This frame carries a toy car's axles, drive and detector; 50,000 a year, used indoors. In mm: x from centre, y behind the front axle, z above the floor. Keep 4 clear below.
- Axles, 2 dia: y 0 and 106.5, z 16.75. Wheel hubs begin at x ±19.2.
- Motor, 20.1×15.1×25: along y at z 15.5, shaft face y 87.5. Worm, 6 dia, to y 100.5.
- Rear axle gear, 20.8 dia: x −5.4 to −0.4. Stall 0.094 N·m.
- Cross axle, 2×18: centre x −1, y 96.7, z 24.5; dropped in with its gear, which meshes with worm and axle gear. The cover's hood, x −7 to 5, keeps it down.
- Detector: 18.6 wide, y 4.2 to 46.5, sole z 8.2; lifts out.
- Lever stem, 4.6 dia: x 14.3, y 19.3, z 25 to 37. Turns 90° with a click; lug radius 3.3. A screw from below, collar 6 dia, holds it in.
- Cover screws, 2.3: x ±14.2, y 83.5.
- Eyelets, 4 dia, grip 5.6: x ±14.8, y 66.5.
- Clip-on face: 4.4 wide nose loop, top z 24, front y −5.8.

So many seats in one piece point to an ABS moulding, and I keep it to a straight pull. The deck is 1.4 mm thick and its underside, at 17.85 mm, rides on the axles. Straps under the axles are formed through slots in the deck, so the axles slide in sideways and need no caps. Their seats are 2.2 mm.

Motor, worm and gear lie in troughs that open upward. The gear's well is the lowest point, 4.4 mm above the floor. The cross axle drops into two open forks.

The detector's pocket has 0.15 mm of play at its foot, and slim ribs take that up. Two 5 mm deep ribs under the deck tie pocket to motor cradle.

For the click I free a tongue in the lever post's wall, 10.2 mm long and 1.7 mm thick. The lug bends it 0.45 mm, a strain of 1.5 × 1.7 × 0.45/9.5² = 1.3%, which ABS stands.

CAD program (FreeCAD, mm):

```python
"""Chassis."""

import FreeCAD as App
import Part
from FreeCAD import Vector
from math import cos, radians, sin, sqrt, tan

DRAFT = 0.6
WALL = 1.4
RIB = 1.2
PRESS = 0.04
WASHER_D = 6
PILOT = 1.8
BOSS_D = 4.8
LENGTH = 140
WHEEL_D = 33.5
WHEELBASE = LENGTH - WHEEL_D
AXLE_Z = WHEEL_D / 2
SHORT_AXLE_L, SHORT_AXLE_X = 18, -1
SEAT = 2.2
STRAP_X = (10, 16)
MODULE = 0.5
RING_TEETH, PINION_TEETH, AXLE_TEETH = 26, 10, 40
WORM_D, WORM_L, WORM_Y = 6, 10, 90.5
WORM_PITCH_R = WORM_D / 2 - MODULE
MOTOR_D = 20.1
MOTOR_FLATS = 15.1
MOTOR_L = 25
MOTOR_TAIL = (10, 2)
MOTOR_Y, MOTOR_Z = 87.5, 15.5  # the face from which the shaft comes
MOTOR_PLAY = 0.15
GEAR_Z = MOTOR_Z + WORM_PITCH_R + MODULE * RING_TEETH / 2
GEAR_Y = WHEELBASE - sqrt((MODULE * (PINION_TEETH + AXLE_TEETH) / 2) ** 2 - (GEAR_Z - AXLE_Z) ** 2)
UNDER = AXLE_Z + SEAT / 2  # the deck's underside rides on the axles
DECK = UNDER + WALL
DECK_EDGE = [(4.8, -6.8), (7, -2.8), (19, -2.8), (19, 3.8), (14.3, 5.5), (14.3, 59.5), (19, 63.5), (19, 122)]
POCKET_UNDER, POCKET_PLAY = 7, 0.15
POCKET_WALLS, POCKET_GAP_END = (24, 20.2, 26.5), 37.5  # heights at the front, sides and rear
GRIP_Y, GRIP_D, GRIP_TOP = (12.6, 39.6), 1.4, 23  # ribs that hold the detector against the lever
GATE_WAY_W, GATE_WAY_GAP = 3.4, 0.6  # a groove in the pocket's rear wall passes the gate marks on the detector's heel
SPINE_X, SPINE_H = 8.2, 5  # two ribs under the deck join pocket and cradle
LOOP_W = 4.4  # width of the nose loop, which the clip-on face straddles
NOSE_LOOP_Y, NOSE_LOOP_T = -5.8, 2.3
WELL_X, WELL_R, TROUGH_R = (-5.9, 0), 11.1, 3.6
SUPPORT_W, SUPPORT_TOP = 5.4, 25.8
GEAR_ENTRY = 20  # the supports open toward the front, so that the gear drops into both meshes
POST_X, POST_Y, POST_D, POST_TOP, POST_FOOT = 14.3, 19.3, 9.2, 37, 14.3
TERMINAL_X, TERMINAL_Y = 14.8, 66.5
EAR_X = 14.2
EAR_Y = 83.5
EAR_FOOT = 14.6
TAIL_WINDOW = (13, 57.5)  # width and front edge of the deck's window at the motor's tail
HOOD_X = (-7, 5)
LEVER_SWING = 90
STEM_D, STEM_L, STEM_PLAY = 4.6, 12, 0.2
LUG_R, LUG_H, LUG_ANGLES = 3.3, 1.8, (130, 157)
DETENT_L, DETENT_W, DETENT_SLIT = 10.6, 2.9, 1.05  # a sprung tongue in the post's wall, toward the detector
DETENT_R = (2.75, 4.45)
DETENT_RAMP = (3.3, 48)
EYELET_HOLE = 4.2
EYELET_GRIP = 5.6
TERMINAL_FOOT = DECK - EYELET_GRIP
CAP_D = 7
HALF = 9.3
FRONT = 4.2
HEEL = 46.5
SOLE = POCKET_UNDER + RIB
FRONT_R = 7.3
BACK_R = 4.8
BAND_Y = 18.6


def polar(r, angle):
    return Vector(r * cos(radians(angle)), r * sin(radians(angle)), 0)


def at(places, shape):
    """Copies of a shape at the places (x, y)."""
    return [shape.translated(Vector(x, y, 0)) for x, y in places]


def outline(corners, z=0, inset=0):
    """Wire about counterclockwise corners (x, y, radius) at the height z, drawn in by the inset."""
    points = [Vector(x, y, z) for x, y, r in corners]
    turns = []
    for i, (x, y, r) in enumerate(corners):
        before = (points[i] - points[i - 1]).normalize()
        after = (points[(i + 1) % len(points)] - points[i]).normalize()
        bend = before.cross(after).z
        share = 1 / (1 + before.dot(after))
        inward = Vector(0, 0, 1).cross(before + after) * share
        corner = points[i] + inward * inset
        if r:
            side = 1 if bend > 0 else -1
            radius = r - side * inset
            reach = radius * abs(bend) * share
            middle = corner + inward * (side * radius * (1 - 1 / inward.Length))
            turns.append((corner - before * reach, middle, corner + after * reach))
        else:
            turns.append((corner, None, corner))
    edges = []
    for i, (first, middle, last) in enumerate(turns):
        edges.append(Part.makeLine(turns[i - 1][2], first))
        if middle is not None:
            edges.append(Part.Arc(first, middle, last).toShape())
    return Part.Wire(edges)


def drafted(corners, start, end, lean=DRAFT):
    """Extrudes an outline from the height start to the height end, narrowing by the draft."""
    inset = abs(end - start) * tan(radians(lean))
    return Part.makeLoft([outline(corners, start), outline(corners, end, inset)], True, True)


def block(x0, x1, y0, y1, start, end, r=0):
    x0, x1 = sorted((x0, x1))
    return drafted([(x0, y0, r), (x1, y0, r), (x1, y1, r), (x0, y1, r)], start, end)


def boss(d, start, end, lean=DRAFT, seam=0):
    """A round boss or core about the z axis; its surface closes at the angle seam."""
    low_r, high_r = d / 2, d / 2 - abs(end - start) * tan(radians(lean))
    if end < start:
        start, end, low_r, high_r = end, start, high_r, low_r
    if lean:
        body = Part.makeCone(low_r, high_r, end - start, Vector(0, 0, start))
    else:
        body = Part.makeCylinder(low_r, end - start, Vector(0, 0, start))
    return body.rotated(Vector(0, 0, 0), Vector(0, 0, 1), seam)


def oblong(x0, x1, y, width, start, end):
    """A boss with round ends about the points (x0, y) and (x1, y)."""
    x0, x1 = sorted((x0, x1))
    wires = []
    for z, r in ((start, width / 2), (end, width / 2 - abs(end - start) * tan(radians(DRAFT)))):
        a, b = Vector(x0, y - r, z), Vector(x1, y - r, z)
        c, d = Vector(x1, y + r, z), Vector(x0, y + r, z)
        wires.append(Part.Wire([
            Part.makeLine(a, b),
            Part.Arc(b, Vector(x1 + r, y, z), c).toShape(),
            Part.makeLine(c, d),
            Part.Arc(d, Vector(x0 - r, y, z), a).toShape(),
        ]))
    return Part.makeLoft(wires, True, True)


def trough(centre, r, top, lean=DRAFT):
    """Section of a round-bottomed seat that opens toward the level top."""
    x, y = centre
    wide = r + (top - y) * tan(radians(lean))
    rim = [Vector(x - r, y, 0), Vector(x - wide, top, 0), Vector(x + wide, top, 0), Vector(x + r, y, 0)]
    bottom = Part.Arc(rim[3], Vector(x, y - r, 0), rim[0]).toShape()
    return Part.Face(Part.Wire(Part.makePolygon(rim).Edges + [bottom]))


def along_x(section, x0, x1):
    section.Placement = App.Placement(Vector(x0, 0, 0), App.Rotation(Vector(1, 1, 1), 120))
    return section.extrude(Vector(x1 - x0, 0, 0))


def along_y(section, y0, y1):
    section.Placement = App.Placement(Vector(0, y0, 0), App.Rotation(Vector(1, 0, 0), 90))
    return section.extrude(Vector(0, y1 - y0, 0))


def pocket_plan(grow):
    x, front, heel = HALF + grow, FRONT - grow, HEEL + grow
    return [(-x, front, FRONT_R + grow), (x, front, FRONT_R + grow), (x, heel, BACK_R + grow), (-x, heel, BACK_R + grow)]


POCKET_MOUTH = POCKET_PLAY + (POCKET_WALLS[2] - SOLE) * tan(radians(DRAFT))
POCKET_OUTSIDE = POCKET_MOUTH + RIB


def pocket_wall():
    front, side, rear = POCKET_WALLS
    wall = drafted(pocket_plan(POCKET_OUTSIDE), DECK, rear)
    steps = outline([(0, DECK, 0), (HEEL + 5, DECK, 0), (HEEL + 5, rear, 0), (POCKET_GAP_END + 0.3, rear, 4),
                     (POCKET_GAP_END, side, 0), (POST_Y + 0.2, side, 0), (POST_Y, front, 2), (0, front, 0)])
    return wall.common(along_x(Part.Face(steps), -2 * HALF, 2 * HALF))


def arch(y0, y1, z0, z1, r):
    """Side view of the nose loop, or of its eye: round at the front."""
    return Part.Face(outline([(y0, z0, 0), (y1, z0, 0), (y1 - 0.1, z1, 0), (y0 + 0.1, z1, r)]))


def nose_loop():
    top = POCKET_WALLS[0]
    loop = along_x(arch(NOSE_LOOP_Y, FRONT - 0.6, DECK, top, 4.4), -LOOP_W, LOOP_W)
    loop = loop.common(block(-LOOP_W / 2, LOOP_W / 2, 2 * NOSE_LOOP_Y, 2 * FRONT, DECK, top))
    edges = [e for e in loop.Edges if e.CenterOfMass.z > top - 0.01 and abs(e.CenterOfMass.x) > LOOP_W / 4]
    return loop.makeFillet(0.6, edges)


def nose_eye():
    eye = arch(NOSE_LOOP_Y + NOSE_LOOP_T, FRONT - 2, UNDER, POCKET_WALLS[0] - NOSE_LOOP_T, 2.2)
    return along_x(eye, -LOOP_W / 2 - 0.1, LOOP_W / 2 + 0.1)


def cradle(grow, top):
    """The motor's cradle: its room, or with the wall added its outside."""
    body = along_y(trough((0, MOTOR_Z), MOTOR_D / 2 + MOTOR_PLAY + grow, top), MOTOR_Y - 2 * MOTOR_L, MOTOR_Y + MOTOR_L)
    ends = 2 * MOTOR_PLAY + grow
    return body.common(block(-MOTOR_D, MOTOR_D, MOTOR_Y - MOTOR_L - ends, MOTOR_Y + ends, top, MOTOR_Z - MOTOR_FLATS / 2 - grow))


def gear_well(grow, top):
    """The well of the axle gear and the trough of the worm."""
    well = along_x(trough((WHEELBASE, AXLE_Z), WELL_R + grow, top), -MOTOR_D, MOTOR_D)
    well = well.common(block(WELL_X[0] - grow, WELL_X[1] + grow, MOTOR_Y, LENGTH, top, 0))
    channel = along_y(trough((0, MOTOR_Z), TROUGH_R + grow, top), MOTOR_Y - 0.5, WHEELBASE)
    channel = channel.common(block(-MOTOR_D, MOTOR_D, TERMINAL_Y, WORM_Y + WORM_L + 1.5 + grow, top, 0))
    return channel.fuse(well).removeSplitter()


STRAPS = [(side * sum(STRAP_X) / 2, y) for side in (-1, 1) for y in (0, WHEELBASE)]
STRAP_L = STRAP_X[1] - STRAP_X[0]


def strap():
    body = along_x(trough((0, AXLE_Z), SEAT / 2 + RIB, UNDER), -STRAP_L, STRAP_L)
    return body.common(block(-STRAP_L / 2, STRAP_L / 2, -STRAP_L, STRAP_L, UNDER, 0))


def open_seats():
    """Seats that open through the deck: of the long axles, and of the motor's tail."""
    seats = [along_x(trough((y, AXLE_Z), SEAT / 2, DECK, 0), x - STRAP_L / 2, x + STRAP_L / 2) for x, y in STRAPS]
    seats.append(along_x(trough((WHEELBASE, AXLE_Z), SEAT / 2 + 0.2, DECK, 0), WELL_X[0] - WALL, WELL_X[1] + WALL))
    seats.append(along_y(trough((0, MOTOR_Z), MOTOR_TAIL[0] / 2 + MOTOR_PLAY, DECK), MOTOR_Y - MOTOR_L - 2, MOTOR_Y - MOTOR_L + 1))
    return seats


def sector(r, first, last, start, end):
    """A drafted sector of a disc, between the angles first and last."""
    a, b = polar(POST_D, first), polar(POST_D, last)
    return boss(2 * r, start, end).common(drafted([(0, 0, 0), (a.x, a.y, 0), (b.x, b.y, 0)], start, end))


POST_SHOULDER = POST_TOP - STEM_L + STEM_PLAY
DETENT_ROOT = POST_TOP - DETENT_L
SHORT_AXLE_ENDS = (SHORT_AXLE_X - SHORT_AXLE_L / 2 - 0.15, SHORT_AXLE_X + SHORT_AXLE_L / 2 + 0.15)


def detent_window():
    """The gap in the post's wall in which the tongue stands; the rest of the bore still guides the stem."""
    half = DETENT_W / 2 + DETENT_SLIT
    plan = [(0, 0, 0), (-DETENT_R[0], half, 0), (-POST_D / 2 - 0.2, half, 0), (-POST_D / 2 - 0.2, -half, 0), (-DETENT_R[0], -half, 0)]
    return drafted(plan, POST_TOP, DETENT_ROOT)


def detent_tongue():
    """The lever's lug bends it out by 0.45 on its way between on and off; it is slack at both."""
    (inner, outer), (knee, angle), half = DETENT_R, DETENT_RAMP, DETENT_W / 2
    nose = half - tan(radians(90 - angle))
    plan = [(1 - knee, nose, 0), (-knee, half, 0), (-POST_D, half, 0), (-POST_D, -half, 0), (-knee, -half, 0), (1 - knee, -nose, 0)]
    top = POST_TOP - 0.4
    tongue = drafted(plan, DETENT_ROOT, top).common(boss(2 * outer, DETENT_ROOT, top))
    return tongue.cut(boss(2 * inner, DETENT_ROOT, top, -DRAFT))


def support(x0, x1):
    body = block(x0, x1, GEAR_Y - SUPPORT_W / 2, GEAR_Y + SUPPORT_W / 2, DECK, SUPPORT_TOP, r=1.7)
    return body.makeFillet(0.5, [e for e in body.Edges if e.CenterOfMass.z > SUPPORT_TOP - 0.01])


TERMINALS = [(-TERMINAL_X, TERMINAL_Y), (TERMINAL_X, TERMINAL_Y)]
EARS = [(-EAR_X, EAR_Y), (EAR_X, EAR_Y)]
POST = [(POST_X, POST_Y)]

deck_corners = [(x, y, 1.8) for x, y in DECK_EDGE + [(-x, y) for x, y in reversed(DECK_EDGE)]]
deck = Part.Face(outline(deck_corners, UNDER)).extrude(Vector(0, 0, WALL))
discs = at(TERMINALS[:1], boss(CAP_D + 2.6, UNDER, DECK, 0))
discs += at(TERMINALS[1:], boss(CAP_D + 2.6, UNDER, DECK, 0, 180))
discs += at(POST, boss(POST_D + 0.6, UNDER, DECK, 0, 180))
deck = deck.multiFuse(discs).removeSplitter()
deck = deck.makeFillet(0.3, [e for e in deck.Edges if e.CenterOfMass.z > DECK - 0.01])

# under the deck: pocket, cradle, gear well, axle straps and bosses
pocket = drafted(pocket_plan(POCKET_OUTSIDE), UNDER, POCKET_UNDER)
pocket = pocket.makeFillet(1, [e for e in pocket.Edges if e.CenterOfMass.z < POCKET_UNDER + 0.01])
parts = [pocket, cradle(RIB, UNDER), gear_well(RIB, UNDER)] + at(STRAPS, strap())
for side in (-1, 1):
    parts.append(oblong(side * (TERMINAL_X - 2), side * TERMINAL_X, TERMINAL_Y, CAP_D, UNDER, TERMINAL_FOOT))
    parts.append(oblong(side * (EAR_X - 3.5), side * EAR_X, EAR_Y, BOSS_D, UNDER, EAR_FOOT))
    parts.append(block(side * SPINE_X - WALL / 2, side * SPINE_X + WALL / 2, HEEL - BACK_R, MOTOR_Y - MOTOR_L, UNDER, UNDER - SPINE_H))
chassis = deck.multiFuse(parts).removeSplitter()

# on the deck: pocket wall, nose loop, lever post and the supports of the short axle
post = boss(POST_D, DECK, POST_TOP, seam=180)
post = post.makeFillet(0.4, [e for e in post.Edges if e.CenterOfMass.z > POST_TOP - 0.01])
parts = [pocket_wall(), nose_loop()] + at(POST, boss(POST_D, UNDER, POST_FOOT, seam=180)) + at(POST, post)
cores = []
for hood, end, side in zip(HOOD_X, SHORT_AXLE_ENDS, (-1, 1)):
    parts.append(support(hood + side * 0.2, end + side * WALL))
    cores += at([((hood + end + side * WALL) / 2, GEAR_Y)], boss(2, UNDER, GEAR_Z - SEAT))
chassis = chassis.multiFuse(parts).removeSplitter()

gear = Vector(GEAR_Y, GEAR_Z, 0)
first, last = gear + polar(SEAT / 2, 180 + GEAR_ENTRY), gear + polar(SEAT / 2, 0)
seat = Part.Arc(first, gear + polar(SEAT / 2, 270 + GEAR_ENTRY / 2), last).toShape()
entry = Part.makePolygon([last, last + polar(3, 90), first + polar(3, 90 + GEAR_ENTRY), first])
fork = Part.Face(Part.Wire([seat] + entry.Edges))
chassis = chassis.cut(cores + [along_x(fork, *SHORT_AXLE_ENDS)])

# rooms and seats
chassis = chassis.cut(drafted(pocket_plan(POCKET_MOUTH), POCKET_WALLS[2], SOLE))
chassis = chassis.cut(block(-GATE_WAY_W / 2, GATE_WAY_W / 2, HEEL, HEEL + GATE_WAY_GAP, POCKET_WALLS[2], BAND_Y))
for room in [cradle(0, DECK), gear_well(0, DECK)] + open_seats() + [nose_eye()]:
    chassis = chassis.cut(room)
chassis = chassis.cut(Part.makeBox(TAIL_WINDOW[0], MOTOR_Y - MOTOR_L - TAIL_WINDOW[1], WALL, Vector(-TAIL_WINDOW[0] / 2, TAIL_WINDOW[1], UNDER)))

reach = GRIP_D / 2 - PRESS / 2
grips = at([(0, FRONT - reach), (0, HEEL + reach)], boss(GRIP_D, SOLE, UNDER))
for side, seam in ((-1, 180), (1, 0)):
    places = [(side * (HALF + reach), y) for y in GRIP_Y]
    grips += at(places, boss(GRIP_D, SOLE, GRIP_TOP, 0, seam))
    grips += at(places, boss(GRIP_D, GRIP_TOP, GRIP_TOP + 0.8, 25, seam))
chassis = chassis.multiFuse(grips).removeSplitter()

holes = at(TERMINALS, boss(EYELET_HOLE, DECK, UNDER))
holes += at(TERMINALS, boss(EYELET_HOLE, TERMINAL_FOOT, UNDER))
holes += at(EARS, boss(PILOT, DECK, UNDER))
holes += at(EARS, boss(PILOT, EAR_FOOT, UNDER))
holes += at(POST, boss(STEM_D + STEM_PLAY, POST_TOP, POST_SHOULDER))
holes += at(POST, boss(WASHER_D + 0.7, POST_FOOT, POST_SHOULDER))
holes += at(POST, sector(LUG_R + 0.15, LUG_ANGLES[0], LUG_ANGLES[1] + LEVER_SWING, POST_TOP, POST_TOP - LUG_H - 0.2))
holes += at(POST, detent_window())
for hole in holes:
    chassis = chassis.cut(hole)
chassis = chassis.multiFuse(at(POST, detent_tongue())).removeSplitter()

result = chassis
Part.show(result)
```
